Close the front end of a mains-powered pump's case, let cooling air through and hold the switch. Datum: the case's end plane, x outward, y from the middle, z above the bench.
- Case outline: 90 mm wide, z = 10 to 114, corner radius 2.5 mm.
- Fixing: 2.9 mm tapping screws into the case at y = ±38.5, z = 26.5 and 96.
- Fan: 60 mm diameter, axis at y = 0, z = 68, turning at 2,800 rpm between x = -15 and -4. Its air must come through the cap, and wires must stay off it.
- Rocker switch: snaps into a 2 mm panel, cut-out 22 mm wide and 19.2 to 19.4 mm high, centred at z = 24.
- A head surround's gutter enters to x = 4.5 with its underside at z = 108.5. Support it, and let its drips out below.
- No 12 mm finger may enter. Flame-retardant; 5 to 40 °C.
- 5,000 a year.

Louvres, fan ring, switch panel and screw bosses can all be formed along one pull, so a single injection moulding in PC-ABS V0 does the whole job.

The shell is 2.2 mm thick and bows out 13 mm. Eight louvre gaps at 8.4 mm pitch are about 6 mm high at the back and widen slightly outward for draft, so they release without slides and stop a finger. Behind them is a round vent of 62 mm, crossed by two ribs.

A ring of about 63 mm bore reaches 18 mm into the case, round the fan. Its clearance of about 1.4 mm makes the fan draw through the vent instead of stirring air inside. The ring also keeps wires off the blades and roofs the switch, with two drip edges beside it.

The switch sits in a sunken flat, 2 mm thick for its snaps. A sloping ledge carries the surround's end, and two notches of 2.5 × 5 mm in the lower rim drain the cap.

CAD program (build123d, mm):

```python
"""Front cap. The ring on its back makes the fan draw through the vent, keeps the wires off it and roofs the switch."""

import math
from build123d import *

CASE_W = 90
CASE_R = 2.5
BOTTOM = 10
TOP = 114
SCREW_PORT_Y, SCREW_PORT_Z = 38.5, (26.5, 96)  # the upper cap screws lie between two louvres
CAP_D, BOW_R, CAP_WALL, CAP_SEAT = 13, 125, 2.2, 2
GAP_Z, GAP_PITCH, GAP_H, GAP_DEPTH, GAPS = 45.8, 8.4, 5.6, 3.2, 8  # between the louvres
NOSE_R, VENT_Z, VENT_R, VENT_RIB_Y = 1.4, 75, 31, 15
PAD_X, PANEL = 11.3, 2  # sunken flat for the switch
SWITCH_Z, SWITCH_CUT = 24, (22, 19.4)
GUTTER_H = 5.5
GUTTER_END = 4.5
DRAIN_Y, DRAIN = 33, (2.5, 5)  # notches in a cap's lower rim
DUCT_D, DUCT_T, DUCT_L, DRIP_Y = 63, 1.5, 18, 22  # ring round the fan, 1.4 off its tips
SHAFT_Z = 68
MIN = (Align.CENTER, Align.CENTER, Align.MIN)
MAX = (Align.CENTER, Align.CENTER, Align.MAX)


def along_x(x, y=0, z=0):
    return Location((x, y, z), (0, 90, 0))


def bow(inset):
    """The upright cylinder that lies inset behind a cap's bowed front."""
    return Solid.make_cylinder(BOW_R - inset, 2 * TOP, Plane((CAP_D - BOW_R, 0, 0), x_dir=(-1, 0, 0)))


def cap_room(pad_w, pad_top):
    """The hollow back of an end cap."""
    low, high = BOTTOM + CAP_WALL, TOP - CAP_WALL
    panel_top, band = GAP_Z - GAP_H / 2 - CAP_WALL, GAP_Z + (GAPS - 1) * GAP_PITCH + GAP_H / 2 + CAP_WALL
    with BuildPart() as room:
        with BuildSketch(Plane.YZ):
            with Locations((0, (low + high) / 2)):
                RectangleRounded(CASE_W - 2 * CAP_WALL, high - low, 1)
        extrude(amount=CAP_D, taper=1)
        add(bow(CAP_WALL), mode=Mode.INTERSECT)
        with BuildPart(mode=Mode.SUBTRACT):  # the wall behind the louvres lies further in
            with BuildSketch(Plane.XZ):
                Polygon((0, panel_top + 0.3), (CAP_D, panel_top), (CAP_D, band), (0, band - 0.3), align=None)
            extrude(amount=CASE_W / 2, both=True)
            add(bow(GAP_DEPTH + CAP_WALL), mode=Mode.SUBTRACT)
        with BuildSketch(Plane.YZ):  # flat behind the pad
            with Locations((0, low)):
                Rectangle(pad_w - 2 * CAP_WALL, pad_top - CAP_WALL - low, align=(Align.CENTER, Align.MIN))
        extrude(amount=PAD_X - PANEL, taper=1)
        with Locations((PAD_X - PANEL, 0, 0)):
            Box(CAP_D, pad_w + 2 * CAP_WALL, pad_top + 2 * CAP_WALL, align=(Align.MIN, Align.CENTER, Align.MIN), mode=Mode.SUBTRACT)
        with Locations(*[Location((0, y, z), (0, 90, 0)) for y in (-SCREW_PORT_Y, SCREW_PORT_Y) for z in SCREW_PORT_Z]):
            Cone(5, 5.2, CAP_D, align=MIN, mode=Mode.SUBTRACT)  # screw bosses
        with BuildSketch(Plane.YZ):  # a sloping ledge wedges the end of the surround up against the cover
            with Locations((0, TOP - GUTTER_H - GUTTER_END * math.tan(math.radians(2)))):
                Rectangle(40, 1.3, align=(Align.CENTER, Align.MAX))
        extrude(amount=CAP_D, taper=-2, mode=Mode.SUBTRACT)
        with Locations((0, -DRAIN_Y, BOTTOM - 1), (0, DRAIN_Y, BOTTOM - 1)):
            Box(*DRAIN, CAP_WALL + 2, align=(Align.MIN, Align.CENTER, Align.MIN))
    return room.part


def end_cap(pad_w, pad_top, cut, cut_z):
    """Origin on the bench below the case's end face, +x outward."""
    with BuildPart() as gaps:
        with BuildSketch(Plane.XZ):
            with Locations(*[(0, GAP_Z + k * GAP_PITCH) for k in range(GAPS)]):
                Polygon((0, -GAP_H / 2), (14, -GAP_H / 2 - 0.4), (14, GAP_H / 2 + 0.4), (0, GAP_H / 2), align=None)
        extrude(amount=CASE_W, both=True)
    with BuildPart() as cap:
        with BuildSketch(Plane.YZ):
            with Locations((0, (BOTTOM + TOP) / 2)):
                RectangleRounded(CASE_W, TOP - BOTTOM, CASE_R)
        extrude(amount=CAP_D + 1, taper=1)
        add(bow(0), mode=Mode.INTERSECT)
        fillet(cap.faces().sort_by(Axis.X)[-1].edges(), 2)
        with Locations(*[Location((CAP_SEAT, y, z), (0, 90, 0)) for y in (-SCREW_PORT_Y, SCREW_PORT_Y) for z in SCREW_PORT_Z]):
            Cone(3.2, 3.5, CAP_D, align=MIN, mode=Mode.SUBTRACT)
            Cylinder(1.7, CAP_SEAT, align=MAX, mode=Mode.SUBTRACT)
        add(gaps.part - bow(GAP_DEPTH), mode=Mode.SUBTRACT)
        with BuildSketch(Plane.XZ):  # the louvres' round noses
            with Locations((CAP_D - NOSE_R - 0.02, GAP_Z)):
                Rectangle(3, (GAPS - 1) * GAP_PITCH, align=(Align.MIN, Align.MIN))
                with Locations(*[(0, (k + 0.5) * GAP_PITCH) for k in range(GAPS - 1)]):
                    Circle(NOSE_R, mode=Mode.SUBTRACT)
        revolve(axis=Axis((CAP_D - BOW_R, 0, 0), (0, 0, 1)), mode=Mode.SUBTRACT)
        with BuildSketch(Plane.YZ.offset(PAD_X - 4)):
            with Locations((0, pad_top)):
                RectangleRounded(pad_w, 20, 2, align=(Align.CENTER, Align.MAX))
        extrude(amount=4, taper=1)
        with BuildSketch(Plane.YZ.offset(PAD_X)):
            RectangleRounded(pad_w, 2 * pad_top, 3)
        extrude(amount=3, taper=-3, mode=Mode.SUBTRACT)
        with BuildPart(mode=Mode.SUBTRACT):  # round vent, crossed by the louvres and two ribs
            with Locations(Location((0, 0, VENT_Z), (0, 90, 0))):
                Cone(VENT_R, VENT_R + 0.5, CAP_D, align=MIN)
            add(Part(gaps.solids().sort_by(Axis.Z)[1:]), mode=Mode.INTERSECT)
            with BuildSketch():
                with Locations((0, -VENT_RIB_Y), (0, VENT_RIB_Y)):
                    Polygon((0, -1.3), (14, -0.9), (14, 0.9), (0, 1.3), align=None)
            extrude(amount=TOP, mode=Mode.SUBTRACT)
        add(cap_room(pad_w, pad_top), mode=Mode.SUBTRACT)
        with Locations((PAD_X, 0, cut_z)):
            Box(2 * PANEL, *cut, mode=Mode.SUBTRACT)
    return cap.part


FRONT_PAD = (30, 38.5)

shell, room = end_cap(*FRONT_PAD, SWITCH_CUT, SWITCH_Z), cap_room(*FRONT_PAD)
with BuildPart() as duct:
    with BuildSketch(Plane.YZ.offset(-DUCT_L)):
        with Locations((-DRIP_Y, SHAFT_Z - 30), (DRIP_Y, SHAFT_Z - 30)):  # drip edges, clear of the switch
            Rectangle(DUCT_T, 6.5, align=(Align.CENTER, Align.MIN))
    extrude(amount=DUCT_L + CAP_D, taper=-0.5)
    with Locations(along_x(-DUCT_L, 0, SHAFT_Z)):
        Cone(DUCT_D / 2 + DUCT_T, DUCT_D / 2 + DUCT_T + 0.3, DUCT_L + CAP_D, align=MIN)
        Cone(DUCT_D / 2, DUCT_D / 2 - 0.3, DUCT_L + CAP_D, align=MIN, mode=Mode.SUBTRACT)
with BuildPart() as cap:
    add(shell)
    add([duct.part & room, duct.part.split(Plane.YZ, Keep.BOTTOM)])

result = cap.part
```
